We need the part that closes the back of a servo motor's frame, holds the rear bearing and carries the encoder. Zero is the frame's rear face; plus is rearward.

The frame is 60 mm square, with a 10 x 10 mm recess in each corner, bevelled 2.4 mm at its inner corner; the part follows that outline. The frame has a 56 mm bore, a 1 mm O-ring at the joint and a 2 mm dowel at (-27.9, -11.7) standing out 3 mm. Four M3 tie screws on a 62 mm circle, first at 60°, have heads 5.5 across and 2 high that seat at +1.5.

The 12 x 28 x 8 bearing lies from -7 to +1. It must slide, with a 1.4 mm wave washer behind it and a 1.5 mm O-ring round it. A 10.8 mm shaft neck passes through.

The encoder, 46 mm across, stands on a flat at +5, centred by a 14 mm hole, with two M2.5 screws at (0, ±19.5). Its cover fits a 49.2 mm pilot and lands at +3.5, with four M3 on the 62 mm circle, first at 30°.

The winding fills everything outside 34.3 mm diameter ahead of -3.2; the rotor ends at -8. Load: 78 N across, 40 N axially. 100,000 a year.

One part has to line up bearing, encoder and cover, so I die-cast it in A380 and turn the seats. Paint protects the rim, which is exposed.

A hub about 32 mm across reaches forward inside the winding to -7.3, which leaves 0.7 mm to the rotor. The bearing seat is drawn at 28.01 mm so that the ring can slide, and it ends at +2.4 to leave the washer its 1.4 mm. A groove 1.2 mm deep squeezes the O-ring by 0.3 mm; it centres the ring and stops it creeping.

Round the hub the casting is cored to a 4.5 mm web. That web is also the thread length for the encoder's M2.5 screws.

The rim is 3.5 mm thick. Notches at the tie screws leave 1.5 mm under each head and bring its top flush, so the cover's gasket can lie flat across it. The spigot stops at -3, just short of the winding.

The model, in build123d:

```python
"""Rear bracket. The frame's rear face, the brief's zero, lies at z = 73 here; +z is rearward."""

import math
from build123d import *

SIDE = 60
HALF = SIDE / 2
FLAT = 20  # half the width of each side, between the corner recesses
FACET = 22.4  # where a recess's wall meets its diagonal floor
FRAME_REAR = 73
BRACKET_REAR = 76.5
SCREW_CIRCLE = 62
TIE_ANGLE = 60  # first of four tie screws
COVER_ANGLE = 30  # first of four cover screws
TIE_HOLE = 3.4  # drilled, in the rear bracket
TIE_SEAT = 74.5
TIE_NOTCH = 3.2
LEAD_IN = 0.4
CAST_DRAFT = 2
CAST_FILLET = 0.8
STOCK = 0.5  # left on the castings for turning
DOWEL_HOLE = 2.15  # in the brackets, which their spigots centre
DOWEL_AT = (-27.9, -11.7)
REAR_SPIGOT = 56
SPIGOT_PLAY = 0.04
SPIGOT_L = 3
GLAND_DEPTH = 0.78
GLAND_W = 1.4
GLAND_LAND = 0.6  # between the bracket's face and the groove
REAR_BEARING = (12, 28, 8)
REAR_BEARING_Z = 66
SEAT_FIT = 0.01  # H7
SEAT_GLAND = (1.2, 2)  # depth, width
REAR_HUB_END = 65.7
REAR_HUB_R = 16.1
REAR_FLOOR = 73.5
REAR_HOLE = 14
WAVE_H = 1.4
ENCODER_FLOOR = 78
COVER_PILOT_D = 49.2
COVER_PILOT_TOP = 79.2
COVER_PILOT_BORE = 46.6
POST_AT = 19.5


def polar(radius, angle):
    return radius * math.cos(math.radians(angle)), radius * math.sin(math.radians(angle))


def turn(point, angle):
    (x, y), (c, s) = point, polar(1, angle)
    return x * c - y * s, x * s + y * c


def level(z):
    return Plane.XY.offset(z)


def four(radius, first):
    return [polar(radius, first + 90 * k) for k in range(4)]


TIE_POINTS = four(SCREW_CIRCLE / 2, TIE_ANGLE)
COVER_POINTS = four(SCREW_CIRCLE / 2, COVER_ANGLE)
POST_POINTS = [(0, POST_AT), (0, -POST_AT)]


def rounded(corners, plane=Plane.XY):
    """A polygon through (x, y) or (x, y, fillet radius)."""
    with BuildSketch(plane) as sketch:
        Polygon(*[c[:2] for c in corners], align=None)
        for x, y, *radius in corners:
            if radius and radius[0]:
                fillet(sketch.vertices().sort_by_distance((x, y, 0))[0], radius[0])
    return sketch.sketch


def section(corners):
    """Half a section through the z axis, as (radius, z)."""
    return rounded(corners, Plane.XZ)


def eightfold(octant):
    """The corners of a square-symmetric outline, from those between 0 and 45 degrees."""
    quarter = octant + [(y, x, r) for x, y, r in reversed(octant) if x != y]
    return [(*turn((x, y), 90 * k), r) for k in range(4) for x, y, r in quarter]


BODY_CORNERS = eightfold([(HALF, FLAT, 0.6), (FACET, FLAT, 1)])


def notches(points, radius, z):
    """The body's corner tips, cleared round screw heads."""
    with BuildSketch(level(z)) as sketch:
        with Locations(*[(x + math.copysign(10 - radius, x), y + math.copysign(10 - radius, y)) for x, y in points]):
            RectangleRounded(20, 20, radius)
    return sketch.sketch


def gland(spigot, face, way):
    """A spigot's outside with its O-ring groove and lead-in, from the face to the tip."""
    r, floor = (spigot - SPIGOT_PLAY) / 2, spigot / 2 - GLAND_DEPTH
    steps = [(r, 0), (r, GLAND_LAND), (floor, GLAND_LAND), (floor, GLAND_LAND + GLAND_W), (r, GLAND_LAND + GLAND_W), (r, SPIGOT_L - LEAD_IN),
             (r - LEAD_IN, SPIGOT_L)]
    return [(radius, face + way * along) for radius, along in steps]


REAR_SEAT_R = (REAR_BEARING[1] + SEAT_FIT) / 2
REAR_SEAT_END = REAR_BEARING_Z + REAR_BEARING[2] + WAVE_H
REAR_SPIGOT_END = FRAME_REAR - SPIGOT_L
SEAT_RING_Z = REAR_BEARING_Z + REAR_BEARING[2] / 2


def rear_casting():
    """The rear bracket as it leaves the die, which parts at the front of the rim. Only the rim shows."""
    face, spigot, tip = FRAME_REAR - STOCK, REAR_SPIGOT / 2 + STOCK, REAR_SPIGOT_END - STOCK
    pilot, floor, seat_end = COVER_PILOT_D / 2 + STOCK, ENCODER_FLOOR + STOCK, REAR_SEAT_END - STOCK
    with BuildPart() as casting:
        extrude(rounded(BODY_CORNERS, level(face)), amount=BRACKET_REAR - FRAME_REAR + 2 * STOCK, taper=CAST_DRAFT)
        extrude(notches(TIE_POINTS, TIE_NOTCH, TIE_SEAT), amount=3, taper=-CAST_DRAFT, mode=Mode.SUBTRACT)
        # Cover's pilot, spigot, hub and the cored ring between them
        revolve(section([(0, BRACKET_REAR), (pilot, BRACKET_REAR), (pilot - 0.2, COVER_PILOT_TOP), (COVER_PILOT_BORE / 2 - 0.3, COVER_PILOT_TOP),
                         (COVER_PILOT_BORE / 2 - STOCK, floor), (0, floor)]), Axis.Z)
        revolve(section([(0, FRAME_REAR), (0, REAR_HUB_END), (REAR_HUB_R + 0.1, REAR_HUB_END), (REAR_HUB_R + 1, tip), (spigot - 0.2, tip),
                         (spigot, face, CAST_FILLET), (spigot + 1, face), (spigot + 1, FRAME_REAR)]), Axis.Z)
        revolve(section([(REAR_HUB_R - 0.05, REAR_HUB_END - 1), (27.3, REAR_HUB_END - 1), (25, REAR_FLOOR, 1), (REAR_HUB_R + 0.6, REAR_FLOOR, 1)]), Axis.Z,
                mode=Mode.SUBTRACT)
        # Cored bearing seat and shaft hole
        revolve(section([(0, REAR_HUB_END), (REAR_SEAT_R - 0.25, REAR_HUB_END), (REAR_SEAT_R - 0.8, seat_end, CAST_FILLET), (REAR_HOLE / 2 - 0.3, seat_end),
                         (REAR_HOLE / 2 - 0.7, floor), (0, floor)]), Axis.Z, mode=Mode.SUBTRACT)
    return casting.part


def rear_bore():
    """The turned inside of the rear bracket, from the hub's end to the encoder's floor."""
    return [(REAR_SEAT_R + LEAD_IN, REAR_HUB_END), (REAR_SEAT_R, REAR_HUB_END + LEAD_IN), (REAR_SEAT_R, REAR_SEAT_END), (REAR_HOLE / 2, REAR_SEAT_END),
            (REAR_HOLE / 2, ENCODER_FLOOR - LEAD_IN), (REAR_HOLE / 2 + LEAD_IN, ENCODER_FLOOR), (COVER_PILOT_BORE / 2, ENCODER_FLOOR),
            (COVER_PILOT_BORE / 2, COVER_PILOT_TOP)]


pilot = COVER_PILOT_D / 2
with BuildPart() as bracket:
    add(rear_casting())
    # Frame's seat and spigot, gasket face and cover's pilot, bearing seat and encoder's floor
    revolve(section([(SIDE, FRAME_REAR), *gland(REAR_SPIGOT, FRAME_REAR, -1), (23, REAR_SPIGOT_END), (23, REAR_HUB_END), (SIDE, REAR_HUB_END)]), Axis.Z,
            mode=Mode.SUBTRACT)
    revolve(section([(pilot, BRACKET_REAR), (SIDE, BRACKET_REAR), (SIDE, COVER_PILOT_TOP), (pilot - LEAD_IN, COVER_PILOT_TOP),
                     (pilot, COVER_PILOT_TOP - LEAD_IN)]), Axis.Z, mode=Mode.SUBTRACT)
    revolve(section([(0, REAR_HUB_END), *rear_bore(), (0, COVER_PILOT_TOP)]), Axis.Z, mode=Mode.SUBTRACT)
    with Locations((0, 0, SEAT_RING_Z)):
        Cylinder(REAR_SEAT_R + SEAT_GLAND[0], SEAT_GLAND[1], mode=Mode.SUBTRACT)
    with Locations(*[(x, y, ENCODER_FLOOR) for x, y in TIE_POINTS]):
        Hole(TIE_HOLE / 2)
    with Locations((*DOWEL_AT, ENCODER_FLOOR)):
        Hole(DOWEL_HOLE / 2)
    with Locations(*[(x, y, ENCODER_FLOOR) for x, y in COVER_POINTS]):
        Hole(3 / 2)  # M3
    with Locations(*[(x, y, ENCODER_FLOOR) for x, y in POST_POINTS]):
        Hole(2.5 / 2)  # M2.5

result = bracket.part
```
